- Handle on the lid of a pool robot. Raised, it lifts lid and full filter, up to 30 N. Folded, it locks the lid to the hull.
- Datum: mid-width, midway between axles; y rearward, z up from 2 mm above the floor.
- It swings from flat to at least 90° on two 3 mm pins at y −21, z 267.2, spring pins pressed into it and turning in notches in the lid, inside x ±98.7.
- Hull deck under the lid: 2.5 mm thick. One pair of slots, x ±104.2 to 109.3, ends at y −23.5, where the deck's underside is near z 257.5.
- A second pair runs from y −74 to −57 with its outer edge at x ±108.1; the underside there is at z 250 to 252.
- Folded, it lies in a recess in the lid, clear all round by about 0.5 mm at the narrowest. The recess has its floor 2.4 mm above the deck, with slots over the hull's.
- The hull is under suction, so no hidden path may feed it water.
- Worked with wet fingers, left in the sun; 40,000 a year.

One U-shaped ASA moulding does the lifting, locking and latching. Its arms run from the pins to a broad grip about 80 mm ahead, and it is hollow underneath with 1.8 mm side walls.

Below each pivot hangs a hook. Folded, its toe lies at z 257, just under the deck, and reaches 5 mm past the end of the slot, so the lid can't rise. Swinging the bail up turns the toe back out through the slot.

A spring finger in each arm keeps it folded. Its 0.8 mm barb catches 0.6 mm of deck and lets go on a 45° ramp. The finger is 12 to 14 mm long to the barb and 1.7 mm thick at its root, so the strain is at most 1.5 × 1.7 × 0.6 / 12² = 1.1 %.

A bulkhead across each hollow arm stops the pump from drawing water along it. Slides at the two sides form hooks, pin holes and fingers.

The model, in build123d:

```python
"""Bail."""

import math
from functools import cache
from build123d import *

FAR = 260  # beyond every piece
WALL = 2.5
DRAFT = math.tan(math.radians(1))
FINE_DRAFT = math.tan(math.radians(0.6))
PIN_D = 3
UPPER_ROWS = [
    (-180, 95, 184, 94, 229, 77, 233, 62, 226, 228),
    (-140, 113, 190, 111, 244, 80, 249, 66, 241, 242),
    (-100, 124, 197, 118, 254, 83, 260, 68, 251, 253),
    (-60, 130, 204, 121, 262, 84, 269, 68, 259, 261),
    (-20, 133, 210, 122, 268, 83, 275, 67, 265, 267),
    (20, 132, 217, 120, 271, 81, 278, 66, 269, 270),
    (60, 127, 223, 116, 272, 78, 279, 64, 270, 271),
    (100, 119, 230, 109, 272, 73, 278, 61, 269, 270),
    (140, 106, 235, 98, 268, 67, 273, 58, 265, 267),
    (180, 88, 238, 82, 261, 60, 265, 54, 258, 260),
]
SEAT_Z = 265
LID_SEAM = [(-FAR, 232, 0), (-135, 237, 3), (-75, 253), (-20, 264), (50, SEAT_Z, 0), (150, SEAT_Z, 0)]
BAIL_PIVOT, KNUCKLE_R = (-21, 267.2), 4.3
BAIL_X = (99, 109)
BAIL_PLAN = [(66, -112, 2), (78, -125, 3), (106, -112, 6), (110, -70), (BAIL_X[1], -15, 0), (BAIL_X[0], -15, 0), (98, -50), (89, -79, 5), (67, -81, 2), (30, -86)]
BAIL_BED = 2.4  # floor of its recess above the lid's seam
BAIL_RISE = 3.5  # it stands this proud at its nose
HOOK_X = (105, 108.5)
HOOK = [(-8, 2.5), (-8, -13.5), (1.5, -13.5), (2.5, -10.8), (1.5, -10.2), (-4.5, -10.2), (-4.5, -4.8), (-1.8, -3.5), (-1.8, 2.5)]  # from the pivot
BULKHEAD_Y = -76  # a wall across each hollow arm keeps the pump from drawing water along it
CATCH_ENDS = [(-68, 252.8), (-58, 254.7)]  # the spring finger that keeps the bail folded: y, and z of the lid's seat there
CATCH_X, CATCH_Z, CATCH_BARB, CATCH_SLIT = (106.5, 107.9), (246.5, 263.4), 0.8, 1.2


def both(half):
    """The right half of an outline, and its mirror image."""
    return [*half, *[(-p[0], *p[1:]) for p in reversed(half) if p[0]]]


def inset(points, by):
    """An outline moved inward, with mitred corners."""
    flat = [Vector(*p[:2]) for p in points]
    hand = math.copysign(1, sum(a.cross(b).Z for a, b in zip(flat, flat[1:] + flat[:1])))
    moved = []
    for k, p in enumerate(points):
        a, b = (Vector(0, 0, hand).cross(d.normalized()) for d in (flat[k] - flat[k - 1], flat[(k + 1) % len(flat)] - flat[k]))
        q = flat[k] + (a + b) * (by / (1 + a.dot(b)))
        moved.append((q.X, q.Y, *p[2:]))
    return moved


def raised(line, by):
    return [(p[0], p[1] + by, *p[2:]) for p in line]


def sharp(points):
    return [(*p, 0)[:3] for p in points]


def outline(points, plane=Plane.XY):
    """A closed wire. Among corners (u, v, blend), eased over that length, a point (u, v) pulls the run between two of them into a curve."""
    if all(len(p) == 2 for p in points):
        points = sharp(points)
    at = [plane.from_local_coords(p[:2]) for p in points]
    count, corners, edges = len(at), [k for k, p in enumerate(points) if len(p) == 3], []

    def eased(k, way):
        return at[k] + (at[(k + way) % count] - at[k]).normalized() * points[k][2]

    for k, j in zip(corners, corners[1:] + corners[:1]):
        pulls = [at[i % count] for i in range(k + 1, j if j > k else j + count)]
        edges.append(Edge.make_bezier(eased(k, 1), *pulls, eased(j, -1)) if pulls else Edge.make_line(eased(k, 1), eased(j, -1)))
        if points[j][2]:
            edges.append(Edge.make_bezier(eased(j, -1), at[j], eased(j, 1)))
    return Wire(edges)


def at_x(x):
    return Plane.YZ.offset(x)


def at_y(y):
    return Plane.XZ.offset(-y)


def at_z(z):
    return Plane.XY.offset(z)


def axle(y, z, side=1):
    """A plane at the middle of the robot whose normal points out along an axle."""
    return Plane((0, y, z), x_dir=(0, 1, 0), z_dir=(side, 0, 0))


def across(points, x0=-FAR, x1=FAR):
    """A side view (y, z) extruded along x."""
    return Solid.extrude(Face(outline(points, at_x(x0))), (x1 - x0, 0, 0))


def along(points, y0, y1):
    """A front view (x, z) extruded along y."""
    return Solid.extrude(Face(outline(points, at_y(y0))), (0, y1 - y0, 0))


def upright(points, z0, z1, draft=0.0):
    """A plan (x, y) extruded from z0 to z1; with draft it narrows on the way."""
    if not draft:
        return Solid.extrude(Face(outline(points, at_z(z0))), (0, 0, z1 - z0))
    return Solid.make_loft([outline(points, at_z(z0)), outline(inset(points, draft * abs(z1 - z0)), at_z(z1))], True)


def block(x0, x1, y0, y1, z0, z1):
    (x0, x1), (y0, y1), (z0, z1) = sorted((x0, x1)), sorted((y0, y1)), sorted((z0, z1))
    return Solid.make_box(x1 - x0, y1 - y0, z1 - z0, Plane((x0, y0, z0)))


def rib(x0, x1, y0, y1, z0, z1):
    """A drafted block that narrows from z0 to z1."""
    return upright([(x0, y0), (x1, y0), (x1, y1), (x0, y1)], z0, z1, DRAFT)


def turned(profile, plane=Plane.XY):
    """A half section (r, z) revolved about the plane's normal."""
    return Solid.revolve(Face(outline(profile, Plane.XZ)), 360, Axis.Z).moved(plane.location)


def peg(r, z0, z1, plane=Plane.XY, draft=0.0):
    """A round pin or hole from z0 to z1; with draft it narrows on the way."""
    return turned([(0, z0), (r, z0), (r - draft * abs(z1 - z0), z1), (0, z1)], plane)


def pair(shape):
    return [shape, shape.mirror(Plane.YZ)]


def upper_section(row, depth=0.0, rise=0.0):
    y, seam_x, seam_z, edge_x, edge_z, ridge_x, ridge_z, valley_x, valley_z, deck_z = row
    half = [(seam_x + 1.8, 80, 0), (seam_x + 0.4, seam_z - 14, 0), (seam_x - 0.2, seam_z + 22), (edge_x, edge_z, 5),
            ((edge_x + ridge_x) / 2, (edge_z + ridge_z) / 2 + 2.5), (ridge_x, ridge_z, 2), (valley_x, valley_z, 2), (0, 2 * deck_z - valley_z)]
    return outline(raised(inset(both(half), depth), rise), at_y(y))


def above_seat(lift):
    return across([*raised(LID_SEAM, lift), (150, 320, 0), (-FAR, 320, 0)])


def bail_plan(grow, back=0.0):
    return inset(both([(x, y + back * (y < -100), *blend) for x, y, *blend in BAIL_PLAN]), -grow)


@cache
def bail_top(depth):
    return Solid.make_loft([upper_section(row, depth, BAIL_RISE * (row[0] - BAIL_PIVOT[0]) / (BAIL_PLAN[1][1] - BAIL_PIVOT[0])) for row in UPPER_ROWS[:6]])


def catch_back(z):
    """x of the spring finger's inner face, which has draft."""
    return CATCH_X[0] - DRAFT * (z - CATCH_Z[0])


def catch_window(low):
    """It frees the finger from the bail's outer wall."""
    (y0, _), (y1, _) = CATCH_ENDS
    return along([(catch_back(low), low), (FAR, low), (FAR, CATCH_Z[1]), (catch_back(CATCH_Z[1]), CATCH_Z[1])], y0 - CATCH_SLIT, y1 + CATCH_SLIT)


def catch():
    """The finger's barb lies under the upper shell's deck, and lets go on a ramp of 45 degrees."""
    x, tip, top = CATCH_X[1], CATCH_Z[0], CATCH_Z[1] + 5
    sections = []
    for y, seat_z in CATCH_ENDS:
        ramp = seat_z - WALL - 0.1
        barb = [(x + CATCH_BARB, ramp - CATCH_BARB - 0.4), (x + CATCH_BARB, ramp - CATCH_BARB), (x, ramp)]
        sections.append(outline([(catch_back(top), top), (catch_back(tip), tip), (x - 0.5, tip), *barb, (x, top)], at_y(y)))
    return Solid.make_loft(sections, True)


y, z = BAIL_PIVOT
hollow = upright(bail_plan(-1.8, 2.6), 236, 290, FINE_DRAFT) & bail_top(2.2) & across([(-FAR, 230), (y - 4, 230), (y - 5, 290), (-FAR, 290)])
bulkheads = pair(rib(85, 120, BULKHEAD_Y - 0.9, BULKHEAD_Y + 0.9, 268, 248))
with BuildPart() as bail:
    # the nose leans back at its foot, to swing clear of the recess
    add(Solid.make_loft([outline(bail_plan(-0.3, 3.8), at_z(236)), outline(bail_plan(0), at_z(254)), outline(bail_plan(-0.4), at_z(290))], True) & bail_top(0))
    add(above_seat(BAIL_BED + 0.1), mode=Mode.INTERSECT)
    add(block(-FAR, FAR, y, FAR, 200, 320), mode=Mode.SUBTRACT)
    add(hollow - bulkheads, mode=Mode.SUBTRACT)
    add(along(both([(42, 240), (35, 249.5)]), -116, -105), mode=Mode.SUBTRACT)
    add(pair(peg(KNUCKLE_R, BAIL_X[0] + 0.5, BAIL_X[1] - 0.7, axle(y, z))))
    add(pair(across([(y + u, z + v) for u, v in HOOK], HOOK_X[0], HOOK_X[1] - 0.4)))
    add(pair(peg(PIN_D / 2, BAIL_X[0] - 1, BAIL_X[1] + 1, axle(y, z))), mode=Mode.SUBTRACT)
    add(pair(catch_window(CATCH_Z[0])), mode=Mode.SUBTRACT)
    add(pair(catch() & bail_top(0.6)))

result = bail.part
```
